Inside an indoor power shelf, five protective conductors have to be joined to each other and to the metal deck: two of 6 mm² from the module sockets, the supply's earth, one of 16 mm² from the 0 V side, and one of 6 mm² to the shell. Five M6 studs rise from the bare deck in a row, 20 mm apart, and can be reached only from above. Their serrated nuts are 14.2 mm across the flange. An insulating film on the deck leaves a window of 104 x 22 mm centred on the row. 2,000 shelves are built a year, with one bar each.

Joining the conductors through the steel deck alone would put it into every earth path, so a copper bar lies flat on it and links all five studs directly. The same nuts press lug, bar and deck together.

It measures 100 x 18 x 3 mm: 10 mm past the end studs, wider than the nut flanges, and 2 mm clear of the film all round. At a 6.6 mm hole 11.4 x 3 = 34.2 mm² remain, twice the largest listed conductor.

A flat laser blank, tumbled and tinned, needs no folds and no nuts of its own. Tin also suits the zinc of the deck better than bare copper would.

The model, in CadQuery:

```python
"""Earth bar, drawn in its place in the shelf: x from the shelf's middle, y from its rear face, z up from its underside."""

import cadquery as cq

T = 1.0
T_FRAME = 2  # the deck's sheet; an M6 clinch stud needs 1.6
CLEAR = {3: 3.6, 4: 4.5, 6: 6.6}
MODULE_H = 41.5
DECK_Z = T + MODULE_H + 0.7
DECK_TOP = DECK_Z + T_FRAME
T_BAR = 3
BAR_END = 10
EARTH_X, EARTH_Y, EARTH_W = [62 + 20 * i for i in range(5)], 172, 18  # studs for two sockets, the supply's earth, 0 V and the body

EARTHS = [(x, EARTH_Y) for x in EARTH_X]

bar = (
    cq.Workplane("XY", origin=((EARTH_X[0] + EARTH_X[-1]) / 2, EARTH_Y, DECK_TOP))
    .rect(EARTH_X[-1] - EARTH_X[0] + 2 * BAR_END, EARTH_W)
    .extrude(T_BAR)
    .edges("|Z")
    .fillet(3)
    .faces(">Z")
    .workplane(origin=(0, 0, 0))
    .pushPoints(EARTHS)
    .hole(CLEAR[6])
)

result = bar
```
